Bearing play in a motor is taken up by a wave washer, 21.5 mm outside and 16 mm inside, which gives 47 N at 0.45 mm high and lies flat at 0.3 mm; this part presses on it and must be set from outside, because the bearing's front face lies 4.25 mm behind the mounting face give or take 0.5 mm. The housing offers an M22 × 0.5 thread from 0.6 mm in front of the mounting face to 3.1 mm behind it, then a plain 22.01 mm bore where the washer lies. An 8 mm shaft turns through the middle, no 1 mm wire may get in beside it, and 20,000 are made a year.

The washer has only 0.15 mm between its working height and flat, less than the spread in the bearing's place, so the ring is adjusted in each motor. It is run in until the washer is flat, then turned back 0.3 of a turn, which on a 0.5 mm pitch is 0.15 mm. Threadlocker, wicked into the thread once the ring is set, keeps it from creeping.

It is turned from free-cutting steel, threaded in the same run and blackened. The length of 3.8 mm brings its front level with the mounting face. A tapered nose, 0.7 mm long, reaches past the thread so that the washer stays in the plain bore.

The 9.4 mm bore leaves 0.7 mm round the shaft, which stops a 1 mm wire. Two holes of 3.4 mm take a pin spanner. They are 2 mm deep and blind, so they open no way for dust.

CAD program (build123d, mm):

```python
"""Preload ring. Screws into the housing and presses the wave washer on the bearing. A pin spanner runs it in until the washer
is flat, then 0.3 of a turn back, wherever the bearing lies. z = 0 is the ring's back, which meets the washer 3.8 behind the
mounting face; z points to the front."""

from math import hypot
from build123d import *

BELL_L = 11.5
LEAD_IN = 0.3
SHEET_T, STATOR_SHEETS = 0.5, 66
STACK_L = STATOR_SHEETS * SHEET_T
CORE_SHEETS = 26
CORE_L = CORE_SHEETS * SHEET_T
MAGNET_T = 2
SPACER_L = 2.75
BEARING_W = 7
WASHER_FITTED = 0.45
RING_THREAD = 22
RING_CHAMFER = 0.9
RING_HOLE_D = 9.4
RING_LEAD, RING_NOSE_L = 0.35, 0.7  # its nose reaches past the housing's thread, so the washer lies in the plain seat
PIN_HOLE_D = 3.4
PIN_MOUTH_D = 3.7
PIN_HOLE_R = 7.1
PIN_HOLE_DEPTH = 2
ROTOR_START = BELL_L + (STACK_L - 2 * CORE_L - MAGNET_T) / 2
FRONT_BEARING = ROTOR_START - SPACER_L - BEARING_W
RING_T = FRONT_BEARING - WASHER_FITTED


def rounded_outline(corners, z=0):
    """A closed sketch at height z through corners (x, y, radius)."""
    with BuildSketch(Plane.XY.offset(z)) as outline:
        Polygon(*[c[:2] for c in corners], align=None)
        for radius in sorted({c[2] for c in corners} - {0}):
            spots = [c[:2] for c in corners if c[2] == radius]
            fillet([v for v in outline.vertices() if any(hypot(v.X - x, v.Y - y) < 1e-4 for x, y in spots)], radius)
    return outline.sketch


def revolved_section(points):
    """A half section through (radius, z) or (radius, z, corner radius), to be revolved about z."""
    with BuildSketch(Plane.XZ) as section:
        add(rounded_outline([(*point, 0)[:3] for point in points]))
    return section.sketch


outside, inside = RING_THREAD / 2, RING_HOLE_D / 2
with BuildPart() as nut:
    revolve(revolved_section([
        (inside, 0), (outside - RING_LEAD, 0), (outside, RING_NOSE_L), (outside, RING_T - RING_CHAMFER), (outside - RING_CHAMFER, RING_T),
        (inside + LEAD_IN, RING_T), (inside, RING_T - LEAD_IN)]), Axis.Z)
    with Locations((0, 0, RING_T)), PolarLocations(PIN_HOLE_R, 2):
        CounterSinkHole(PIN_HOLE_D / 2, PIN_MOUTH_D / 2, PIN_HOLE_DEPTH, 90)

result = nut.part
```
